At the top of a cargo carrier's coil-over damper, something has to pass the springs' push into the damper's eye. Datum: the plane where the coil ends.

- Coil below: 108 mm outside, 16 mm wire, to be kept central; 10 kN at full bump.
- The damper rod's M12 thread passes through. The piece is clamped between the rod's 16 mm shoulder, 8 mm below the datum, and the eye's 24 mm neck, 8 mm above it.
- A polyurethane bump spring, 50 mm across, surrounds the rod and pushes up at the shoulder's level with 8 kN.
- Free room: 120 mm in diameter.
- Spray, grit and road salt.
- 80 a year.

The coil pushes at a radius of 46 mm, but the eye's neck holds the piece at 12 mm, so it bends like a dish. On the neck's 75 mm circumference the coil gives 10,000 x 34 / 75 = 4,500 N mm per mm. A plain 8 mm disc would see about 420 MPa there, well beyond 6061-T6.

The spigot that centres the coil solves this. It fills the 8 mm down to the rod's shoulder, so the middle is 16 mm thick and the stress drops to about 105 MPa, or 120 with the bump spring's push. It measures 74 mm, 1 mm clear of the coil all round, and its underside takes the bump spring.

Outside the spigot an 8 mm flange of 110 mm covers the coil's whole end. The bore is 12.2 mm.

Every surface is round, so the seat is turned from a sawn slug and then anodised against salt.

The part in CadQuery (millimetres):

```python
"""Spring seat."""

import cadquery as cq

SEAT_D = 110
SEAT_THICK = 8
SEAT_PILOT_D = 74


# half section (r, z), with its chamfers: 1 on the pilot, 0.5 and 2 on the rim
SPRING_SEAT = [
    (6.1, -SEAT_THICK),
    (SEAT_PILOT_D / 2 - 1, -SEAT_THICK),
    (SEAT_PILOT_D / 2, -SEAT_THICK + 1),
    (SEAT_PILOT_D / 2, 0),
    (SEAT_D / 2 - 0.5, 0),
    (SEAT_D / 2, 0.5),
    (SEAT_D / 2, SEAT_THICK - 2),
    (SEAT_D / 2 - 2, SEAT_THICK),
    (6.1, SEAT_THICK),
]

result = cq.Workplane("XZ").polyline(SPRING_SEAT).close().revolve(360, (0, 0, 0), (0, 1, 0))
```
